A robot's screen housing sits on a thin plastic neck that can't carry a hard push. Two equal stays inside shall carry it to the post; 400 a year.

Datum: the inner face of the post's rear wall, level with the post's top end; x forward, z up. The post wall is 2.5 mm aluminium and can be drilled from behind. The housing's flat plastic back leans 25 degrees, from x = 38, z = 35 up to x = 0, z = 118, and is screwed on from the housing's inside.

The neck slips down over the stays. Its wall fills the first 5 mm in front of the post's rear wall, down to z = −32. Ahead of that, 35 mm are free, up to the neck's front wall at x = 40. The stays stand 46 mm either side of the middle, and 76 mm between them must stay open for cables.

Half of a 300 N rearward push, acting at z = 131, comes to each.

Both faces that it joins can be reached by one flat plate on edge, so I cut the stay from 10 mm aluminium and tap its edges. That needs no bends or welds, and the same piece serves both sides. The pair leaves 82 mm for the cables.

The foot lies on the post's wall from z = −92 to −36, below the neck's end. Above that the rear edge steps forward by 5.5 mm, so the neck can slip past. The top is cut to the housing's 25 degree slope and backs 62 mm of it.

Just above the step the plate is 29.6 wide, and 150 N acts 163 mm higher: 24.5 N m, or 17 MPa. Two M5 threads, 14 deep, enter the foot 34 apart, and two more enter the slope 36 apart. The uppermost comes out through the rear edge after 11 mm; its 10 mm of full thread are twice the screw's diameter, and enough. The lower foot screw takes about 540 N.

The outline is laser-cut, the threads are made in a jig, and the plate stays bare, since nobody sees it.

CAD program (CadQuery, mm):

```python
"""Head stay. Seen from the side: x is forward and y is up, as z is in the brief, whose datum lies at x = 303.5, y = 918. Its foot lies on the post's rear wall, and the neck slips over it."""

import math
import cadquery as cq

AFT = (-1, 0, 0)
LEFT = (0, 1, 0)
POST_X = 326
POST_L = 50
POST_WALL = 2.5
HEAD_D = 55
HEAD_LEAN = 25
HEAD_AT = (358, 0, 1049)
STAY_T = 10
STAY_REAR = POST_X - 17
STAY_FOOT = (826, 882)
STAY_SLOPE = (-72, -10)
STAY_ZS, STAY_VS, STAY_TAP = (838, 872), (-62, -26), 14  # their screws, in the post and in the head


def facing(at, way):
    """A place whose z points that way, as a screw's head does."""
    return cq.Plane(origin=at, normal=way)


LEAN = math.radians(HEAD_LEAN)
FACE = cq.Plane(HEAD_AT, LEFT, (math.cos(LEAN), 0, math.sin(LEAN)))  # the head's face


def head_side(v, w):
    """A point of the head, seen from the side."""
    point = FACE.toWorldCoords((0, v, w))
    return point.x, point.z


def stay_threads():
    """Mouth of each, and the way that it faces."""
    wall = POST_X - POST_L / 2 + POST_WALL
    return ([((wall, z, STAY_T / 2), AFT) for z in STAY_ZS]
            + [((*head_side(v, -HEAD_D), STAY_T / 2), (math.cos(LEAN), math.sin(LEAN), 0)) for v in STAY_VS])


drilled = True

wall, (low, high) = POST_X - POST_L / 2 + POST_WALL, [head_side(v, -HEAD_D) for v in STAY_SLOPE]
stay = (
    cq.Workplane("XY")
    .polyline([
        (wall, STAY_FOOT[0]),
        (POST_X, STAY_FOOT[0]),
        (low[0], STAY_FOOT[1]),
        low,
        high,
        (STAY_REAR, high[1]),
        (STAY_REAR, STAY_FOOT[1] + 4),
        (wall, STAY_FOOT[1]),
    ])
    .close()
    .extrude(STAY_T)
)
if drilled:
    for thread in stay_threads():
        stay = stay.cut(cq.Workplane(facing(*thread)).circle(2.5).extrude(-STAY_TAP))  # M5

result = stay
```
